- Closes the electrical bay of a machine; opened by hand for service. 40 a year.
- Datum: bottom corner of the opening on the hinge side. The opening is 470 mm wide and 570 mm high.
- Two hinges: axis 6 mm in from the side, at heights 90 and 480 mm. Their lugs meet the door's outer face 6 mm behind the axis.
- Behind the door is a rim, 25 mm behind the hinge axis. It carries a foam seal 9 mm wide and 6 mm thick, to be squeezed by 2 mm all round.
- Cam lock, 19 mm with 16 mm flats across the height, at 433 mm across and 283 mm up.
- An inductive switch, 13 x 36 mm, stands 16 mm off the rim at 452 mm across and 510 mm up. It must sense the closed door within 2 mm.
- The bay holds 230 V. An M4 earth stud is welded to the door's inside face at 40 mm across and 220 mm up; a wire bonds it to the frame.
- Outside, a reel's rim hangs down to 565 mm; the door swings beneath it.

The switch senses metal, so a steel door needs no separate target. DC01 sheet, 1.5 mm thick, folds cleanly and takes the welded hinges.

The outer face lies 25 − 6 = 19 mm in front of the rim. The squeezed foam takes 4 mm of that, so all four edges fold back 15 mm. The fold edges press into the seal, and the folds stiffen the panel. The inside face ends 17.5 mm from the rim, which leaves 1.5 mm to the switch.

The width is 464 mm, giving 3 mm at each side. The height is 558 mm. Set 4 mm above the bottom of the opening, the door's top is at 562 mm and passes 3 mm under the reel.

The lock hole is a 19.2 mm circle with flats 16.2 mm apart, so the lock body cannot turn. It is laser-cut with the blank. The corners are relieved so that neighbouring folds do not collide. The door is powder-coated. Coated hinges are no sure earth path, so the earth stud, a separate part, is welded on before coating, and its thread and seat are masked.

The part in build123d (millimetres):

```python
"""Door. The origin is the middle of its outer face, 235 across and 283 up from the brief's datum; x runs from the hinges toward the lock, y up and z outward."""

from build123d import *

CUT = Mode.SUBTRACT
FRAME_W = 550
TUBE = 40
SPAN_W = FRAME_W - 2 * TUBE
DOOR_GAP = 3
DOOR_D = 15
COVER_T = 1.5
DOOR_W = SPAN_W - 2 * DOOR_GAP
DOOR_H = 558
LOCK_Y, LOCK_D, LOCK_FLATS = -198, 19, 16


def pair(apart):
    return (-apart / 2, apart / 2)


def block(x0, x1, y0, y1, z0, z1, mode=Mode.ADD):
    """A box between two values on each axis."""
    with Locations(((x0 + x1) / 2, (y0 + y1) / 2, (z0 + z1) / 2)):
        Box(abs(x1 - x0), abs(y1 - y0), abs(z1 - z0), mode=mode)


def flange(length, ears, depth, t):
    """One fold of a pan, inside radius t: it runs along y and hangs at x = 0; ears lengthen its leg at both ends."""
    with BuildPart() as fold:
        with BuildSketch(Plane.XZ):
            with Locations((-2 * t, -2 * t)):
                Circle(2 * t)
                Circle(t, mode=CUT)
                Rectangle(2 * t, 2 * t, align=Align.MIN, mode=Mode.INTERSECT)
        extrude(amount=length / 2, both=True)
        block(-t, 0, -length / 2 - ears[0], length / 2 + ears[1], -depth, -2 * t)
    return fold.part


def pan(xs, ys, t, right=0, back=0, left=0, front=0):
    """A sheet with its outer face on z = 0 and flanges of the given depths folded down; the corners are relieved."""
    x0, x1, y0, y1 = xs[0] + 2 * t * bool(left), xs[1] - 2 * t * bool(right), ys[0] + 2 * t * bool(front), ys[1] - 2 * t * bool(back)
    block(x0, x1, y0, y1, -t, 0)
    depths = (right, back, left, front)
    middles = ((xs[1], (y0 + y1) / 2), ((x0 + x1) / 2, ys[1]), (xs[0], (y0 + y1) / 2), ((x0 + x1) / 2, ys[0]))
    for k, depth in enumerate(depths):
        if depth:
            ears = [(t - 0.2) * bool(depths[(k + step) % 4]) for step in (-1, 1)]
            add(Pos(*middles[k]) * Rot(0, 0, 90 * k) * flange(x1 - x0 if k % 2 else y1 - y0, ears, depth, t))


with BuildPart() as door:
    pan(pair(DOOR_W), pair(DOOR_H), COVER_T, DOOR_D, DOOR_D, DOOR_D, DOOR_D)
    with BuildSketch():
        with Locations((-LOCK_Y, 0)):  # double-D hole of a 19 mm cam lock
            Circle(LOCK_D / 2 + 0.1)
            Rectangle(2 * LOCK_D, LOCK_FLATS + 0.2, mode=Mode.INTERSECT)
    extrude(amount=-COVER_T, mode=CUT)

result = door.part
```
